Push-button for a control panel: it passes a finger's press on to a small switch and must never fall out or jam.

Heights are from the panel's top face. The panel is 2.5 mm thick here, with a round hole of 16.6 mm. On the hole's axis is the switch's plunger, 3.5 mm in diameter, its top 2.2 mm below datum; the switch's body begins 11.7 below. Travel is 0.25 mm at 2.5 N. Beneath the panel there is free room to a radius of 11 mm. The button should be felt by a gloved finger without standing out more than 2 mm. It is put on the switch first, and the panel comes down over it afterwards.

Mains wiring is near, so the material must meet flame class V-0. Ethanol wipes. 2,400 a year.

ABS in a V-0 grade, injection moulded, gives the small socket and the rim in one shot, and a simple two-part tool is enough for this quantity.

The cap is 16 mm in the 16.6 hole, 0.3 of play all round, and stands 1 mm proud with a 0.8 radius. Below the panel a rim of 19 mm makes it captive. The rim sits 0.6 mm under the panel, so the panel never preloads the switch.

A central socket with a 3.7 bore takes the plunger. Three small ribs narrow it to 3.2, and the 3.5 plunger crushes them by 0.15 each: a firm grip without a close tolerance on the bore. The ribs start 1 mm inside the mouth, as a lead-in.

The side tapers 0.1 mm for release. The top is 3.2 thick against a skirt of about 1.4, so that is where sink may show.

The part in CadQuery (millimetres):

```python
"""Key. Three crush ribs grip the 3.5 button of a tactile switch. Its rim is captive under the panel (the bezel), with play. z = 0 is 4 mm below the panel's top face, and z points up to the finger."""

import cadquery as cq

T = 1.2
GAP = 0.1  # tolerance for picking edges by their height
BEZEL_H = 4
BEZEL_UNDER = 1.5
KEY_D = 16
KEY_PLAY = 0.6
KEY_FOOT = -0.3
SLEEVE = 10
TACT_H = 13
BOARD_Z = -T - SLEEVE  # face of the board that carries the switch, from z = 0

d = KEY_D

r, button, rim, top = d / 2, BOARD_Z + TACT_H, BEZEL_UNDER - KEY_PLAY, BEZEL_H + 1

key = (
    cq.Workplane("XZ")
    .polyline([
        (0, button),
        (1.85, button),
        (1.85, button - 5),
        (3.1, button - 5),
        (3.2, button),
        (r - 1.5, button),
        (r - 1.4, KEY_FOOT),
        (r + 1.5, KEY_FOOT),
        (r + 1.5, rim),
        (r, rim),
        (r - 0.1, top),
        (0, top),
    ])
    .close()
    .revolve(360, (0, 0, 0), (0, 1, 0))
)
key = key.edges(">Z").fillet(0.8)
key = (
    key.edges("%CIRCLE")
    .filter(lambda e: abs(e.Center().z - button) < GAP and e.radius() > 2)
    .fillet(0.6)
)

ribs = (
    cq.Workplane("XY", origin=(0, 0, button))
    .polarArray(2.1, 0, 360, 3)
    .circle(0.5)
    .extrude(-4)
)

result = key.union(ribs)
```
